- Closes the filler of a 28 ml water tank on a robot that works at any angle on a window. Datum: mouth of the hole, z up.
- Hole: 7 mm across, 3 mm deep, in a rigid lid, with free space below for at least 3 mm.
- The surface round the hole is level at z = 0. Toward -x it is clear for 25 mm. A wall rises 8.5 mm to one side of that line, on the left in one tank and on the right in the other; one plug must suit both.
- The tank has no other opening for air and must not build up suction as it empties. No drips.
- Pressed in with a thumb, up to 50 N; pulled out with wet fingers many times.
- Water with detergent, sunlight. 120,000 a year.

The plug has to seal by its own spring, and EPDM keeps its spring in water and sunlight. It is pressed in an open-and-shut mould; the bead is soft enough to strip out.

The stem is 7.4 mm across in the 7 mm hole. Just under the lid's 3 mm wall a bead of 8 mm snaps out and holds the plug when the robot hangs upside down. Below that the stem tapers to 6.2 mm to find the hole. It is hollow, so it gives way as it goes in.

Air enters through a hole in the head that narrows to 0.6 mm at the top. I expect surface tension to hold the water back there, but detergent weakens it, so drips need a test.

The head is 1.7 mm thick and stops the thumb's push. A tab toward -x rises 1.6 mm off the surface, so a wet fingertip gets under it. The tab is 12.4 mm wide and symmetrical, and clears the wall on either side.

CAD program (FreeCAD, mm):

```python
"""Fill plug. Its origin is the mouth of the fill hole; the pull tab points to -x."""

from math import radians, tan

import FreeCAD as App
import Part
from FreeCAD import Vector

DRAFT = 1
FILL_D = 7
TAB_LIFT = 1.6
VENT_HOLE = 0.6


def turned(*outline):
    """A body about z from its (radius, z) corners."""
    points = [Vector(r, 0, z) for r, z in outline]
    section = Part.Face(Part.makePolygon(points + points[:1]))
    return section.revolve(Vector(0, 0, 0), Vector(0, 0, 1), 360)


def post(d, root, end, draft=DRAFT):
    """A boss or core pin that is d across at its free end."""
    return turned((0, root), (d / 2 + abs(end - root) * tan(radians(draft)), root), (d / 2, end), (0, end))


head_t, tab_x, lift = 1.7, -14.3, TAB_LIFT

x1, x2, slot_r = -1 - 2.6 / 2, -1 + 2.6 / 2, 13.4 / 2
slot = Part.Wire([
    Part.LineSegment(Vector(x1, -slot_r, 0), Vector(x2, -slot_r, 0)).toShape(),
    Part.Arc(Vector(x2, -slot_r, 0), Vector(x2 + slot_r, 0, 0), Vector(x2, slot_r, 0)).toShape(),
    Part.LineSegment(Vector(x2, slot_r, 0), Vector(x1, slot_r, 0)).toShape(),
    Part.Arc(Vector(x1, slot_r, 0), Vector(x1 - slot_r, 0, 0), Vector(x1, -slot_r, 0)).toShape(),
])
part = Part.Face(slot).extrude(Vector(0, 0, 6))
part = part.multiFuse([
    Part.makeCylinder(6.2, 6, Vector(tab_x, 0, 0)),
    Part.makeBox(-tab_x, 10.4, 6, Vector(tab_x, -10.4 / 2, 0)),
]).removeSplitter()

side = [(8, 0), (8, head_t), (-7, head_t), (-9.5, head_t + 0.9), (-13, head_t + lift + 0.6), (-15, head_t + lift), (-22, head_t + lift - 0.3),
        (-22, lift), (-13, lift), (-8.5, 0)]
points = [Vector(x, -10, z) for x, z in side]
part = part.common(Part.Face(Part.makePolygon(points + points[:1])).extrude(Vector(0, 20, 0)))

r = FILL_D / 2 + 0.2  # the stem and its bead
part = part.fuse(turned((1.9, 0), (r, 0), (r, -3.05), (r + 0.3, -3.4), (r - 0.6, -5), (2, -5))).removeSplitter()
part = part.cut(post(VENT_HOLE, 0, head_t, 20))  # air comes in as the water goes; the hole is meant to be too fine to drip, which a test must show

result = part
Part.show(result)
```
